Four of these isolate a camera gimbal of about 60 g from a multicopter whose slowest rotor turns at 80 revolutions a second; the bounce should lie near half that rate. Each stands between two plates with 6.4 mm between their faces, the lower plate 2 mm thick and the upper 1.5 mm, and is held in a smooth 6 mm hole in each. The weight presses on it, but a knock on the camera can pull one with 29 N. Around each hole the plates offer a land 9 mm across. It works from -10 to 50 C, and 40,000 are needed a year.

At 0.15 N each, the load is tiny, so the spring must be very soft. A solid plug would be far too stiff. I make a hollow bulge, 12 mm across and 5.9 mm high, with a 0.8 mm wall. The wall sets the stiffness, and the bounce rate is to be measured.

The plates bear on 7.2 mm shoulders, which keep the bulge 0.25 mm off each plate and free to flex. Necks of 6 mm fill the holes, 2 mm long below and 1.5 mm above. Flanges 9 mm across and 1.5 mm thick button through and hold against the pull. That pull puts 29 / 15.7 = 1.8 MPa on the neck, so the grip needs a test.

The material is silicone of 40 Shore A, compression moulded. A 4 mm bore runs right through for the core pin. The ball is stripped off the pin's 10.4 mm bulb, which stretches the bore 2.6 times.

CAD program (build123d, mm):

```python
"""Damping ball."""

from build123d import *

EAR_R = 4.5
LOWER_T = 2
PLATE_GAP = 6.4
UPPER_T = 1.5
BALL_D, BALL_NECK_D, BALL_SEAT_D, BALL_FLANGE_T = 12, 6, 7.2, 1.5
BALL_BULGE_R = 2.95
BALL_BORE_D, BALL_WALL = 4, 0.8  # the gimbal should bounce at some 40 Hz, half the slowest rotor's rate; to be measured

half, bulge = PLATE_GAP / 2, BALL_D / 2 - BALL_BULGE_R
ends = (-half - LOWER_T, half + UPPER_T)
with BuildPart() as ball:
    with BuildSketch(Plane.XZ) as section:
        for flange in (ends[0] - BALL_FLANGE_T / 2, ends[1] + BALL_FLANGE_T / 2):
            with Locations((0, flange)):
                RectangleRounded(2 * EAR_R, BALL_FLANGE_T, 0.3)
        with Locations((0, sum(ends) / 2)):
            Rectangle(BALL_NECK_D, ends[1] - ends[0])
        Rectangle(BALL_SEAT_D, PLATE_GAP)
        SlotCenterToCenter(2 * bulge, 2 * BALL_BULGE_R)
        SlotCenterToCenter(2 * bulge, 2 * (BALL_BULGE_R - BALL_WALL), mode=Mode.SUBTRACT)
        Rectangle(BALL_BORE_D, 2 * BALL_D, mode=Mode.SUBTRACT)
        split(bisect_by=Plane.YZ)
    revolve(axis=Axis.Z)

result = ball.part
```
